This part closes the front end of a robot's sheet-metal frame, whose upper half is a sealed electronics box. Heights are from the frame's underside, widths from the centreline.

- Side walls: 1.2 mm thick, outer faces at 90, ending 2.5 mm behind this part's front face. Along a line 15 behind that face they have 4.1 mm holes at heights 32, 220 and 285, and captive M4 threads at 85 and 148, which also hold outer covers.
- A soft foam strip, 10 wide and reaching from wall to wall, comes down from above with the body shell. It is centred 7.5 behind the front face, and its free lower edge is at 298.6. It needs 3 to 4 mm of squeeze.
- The nose covers take 3.5 mm screws from behind, at 76 each side, 185 high, and at 50 each side, 210 high.
- A lidar of 0.11 kg hangs in front on two M4 screws, 14 each side, 172 high, put in from the front.
- A cable grommet needs a 25 mm hole, 225 high.

Rain and dust outside; 25 a year.

Everything here hangs on one upright face, and the loads are small, so a single folded sheet of 1.2 mm 5052 does it.

The side flanges lap over the outside of the walls, which makes a long seam for sealant and squares the frame as it is riveted. They run 25 mm back from the front face, 10 past the line of holes. Rivets go through 4.1 mm holes, and the cover screws pass 4.5 mm holes into the walls' threads.

The top edge folds inward at a height of 302, so the foam is squeezed by 3.4 mm. The lip is 14 mm deep, which covers the foam's full width. It spans 176 mm, so it fits between the walls. The side flanges stop 4.4 mm below the top, clear of that bend. Sealant fills the 0.8 mm left at each end of the lip, level with its top and down through the notch to the side flange. With a lip of 172 mm the upper corners would leak: it would end 2.8 mm short of each wall, and there the foam would hang 1 mm above the notched front face.

The lidar's screws come from the front, so their two holes are 5.4 mm for clinch nuts behind. The nose's screws only pass through, in 4 mm holes.

The model, in OpenSCAD:

```openscad
// End plate. Heights run from the ground, with the frame's underside at z = 320; the front face lies at y = -265.

$fn = 96;
eps = 0.01;

CLEAR_M4 = 4.5;  // ISO 273
SHEET = 1.2;
BEND_R = 1.2;
FRAME_X = 90;
END_Y = 265;
FLOOR_Z = 320;
END_TOP = 622;
// the end plates' top flange, on which the shell's seal presses; sealant fills the 0.8 to each wall
END_LIP = 14;
END_LIP_HALF = 88;
RIVET_HOLE = 4.1;
END_RIVET_Y = 250;
END_RIVETS = [352, 540, 605];
CLINCH_HOLE = 5.4;  // for self-clinching nuts M4
ENTRY_HOLE = 25;
END_ENTRY_Z = 545;
CORNER_SCREWS = [405, 468];
NOSE_SCREWS = [[-76, 505], [76, 505]];
PANEL_SCREWS = [[-50, 530], [50, 530]];
SCANNER_SCREW = 14;
BRACKET_SCREW_Z = 492;
BRACKET_SCREWS = [for (s = [-1, 1]) [s * SCANNER_SCREW, BRACKET_SCREW_Z]];

END_SHOULDER = END_TOP - BEND_R - SHEET - 2;  // the side flanges end here, under the top flange's bend

// centres of the bends
bend_x = FRAME_X - BEND_R;
bend_y = SHEET + BEND_R - END_Y;
bend_z = END_TOP - SHEET - BEND_R;

// The section of a sheet bent around a shape whose corners are the bends' centres.
module folded() {
    difference() {
        offset(r = BEND_R + SHEET) children();
        offset(r = BEND_R) children();
    }
}

module web_and_sides() {
    translate([0, 0, FLOOR_Z])
        linear_extrude(END_SHOULDER - FLOOR_Z)
            intersection() {
                folded()
                    translate([-bend_x, bend_y]) square([2 * bend_x, 50]);
                translate([-FRAME_X - 5, -END_Y - 1])
                    square([2 * FRAME_X + 10, END_Y + 1 + 10 - END_RIVET_Y]);
            }
}

module top_flange() {
    rotate([90, 0, 90])
        linear_extrude(2 * END_LIP_HALF, center = true)
            intersection() {
                folded()
                    translate([bend_y, bend_z - 30]) square(30);
                translate([-END_Y - 1, END_SHOULDER - eps])
                    square([END_LIP + 1, END_TOP - END_SHOULDER + 1]);
            }
}

module front_hole(p, d) {
    translate([p[0], -END_Y - eps, p[1]])
        rotate([-90, 0, 0])
            cylinder(d = d, h = SHEET + 2 * eps);
}

// through both side flanges
module flange_hole(z, d) {
    translate([0, -END_RIVET_Y, z])
        rotate([0, 90, 0])
            cylinder(d = d, h = 2 * (FRAME_X + SHEET + eps), center = true);
}

difference() {
    union() {
        web_and_sides();
        top_flange();
    }
    for (p = concat(NOSE_SCREWS, PANEL_SCREWS)) front_hole(p, 4);
    front_hole([0, END_ENTRY_Z], ENTRY_HOLE);
    for (p = BRACKET_SCREWS) front_hole(p, CLINCH_HOLE);
    for (z = END_RIVETS) flange_hole(z, RIVET_HOLE);
    for (z = CORNER_SCREWS) flange_hole(z, CLEAR_M4);
}
```
